A light mast carries a servo driver and a sensor that must keep facing the sitter. Design the socket that holds it upright and stops it turning.

The mast is a ribbed pipe, 380 mm long and 28 mm across four ribs, with a 24 mm round core. The ribs are 10 mm wide and stand at 45° to your part's axes. The pipe's end has a 28 mm round flange, 3 mm thick, which an M6 screw draws down onto a 4 mm shelf. With the mast at the origin, the shelf has two 6.6 mm holes at (47, ±10) for screws from below. A control box leaves about 65 mm free in that direction.

Allow for a 50 N tug at the mast's top. Five a year.

The tug gives 50 × 0.38 = 19 N·m at the shelf, too much to leave to one M6 screw under a 28 mm pipe. A block round the pipe's foot widens the base.

It is 6061-T6 flat bar, 40 × 25 mm, sawn to 76 mm, then bored and tapped. The bore is 28.3 mm, a sliding fit over the ribs. Two M6 threads run through at (47, ±10). A sideways tug is the worst: the block tips over its long edge, the screws lie 10 and 30 mm from it, and the farther one takes at most 570 N.

An M8 set screw enters from the side at half height, through 5.9 mm of wall. It presses on the round core between two ribs. The space there is just over 9 mm wide, so even a loose screw lets the mast turn only slightly.

The part in CadQuery (millimetres):

```python
"""Mast foot."""

import cadquery as cq

FOOT_X, FOOT_W, FOOT_H, FOOT_BORE, FOOT_SCREWS = (-18, 58), 40, 25, 28.3, (47, 20)  # the mast's socket
SIDES = (-1, 1)
BREAK = 0.5  # lead-in chamfer

FOOT_HOLES = [(FOOT_SCREWS[0], s * FOOT_SCREWS[1] / 2) for s in SIDES]

foot = (
    cq.Workplane("XY", origin=(sum(FOOT_X) / 2, 0, 0))
    .box(FOOT_X[1] - FOOT_X[0], FOOT_W, FOOT_H, centered=(True, True, False))
    .copyWorkplane(cq.Workplane("XY", origin=(0, 0, FOOT_H)))
    .pushPoints([(0, 0)])
    .cskHole(FOOT_BORE, FOOT_BORE + 2 * BREAK, 90)
    .pushPoints(FOOT_HOLES)
    .hole(6)
    .copyWorkplane(cq.Workplane("XZ", origin=(0, FOOT_W / 2, FOOT_H / 2)))
    .pushPoints([(0, 0)])
    .circle(8 / 2)
    .cutBlind(FOOT_W / 2)
)

result = foot
```
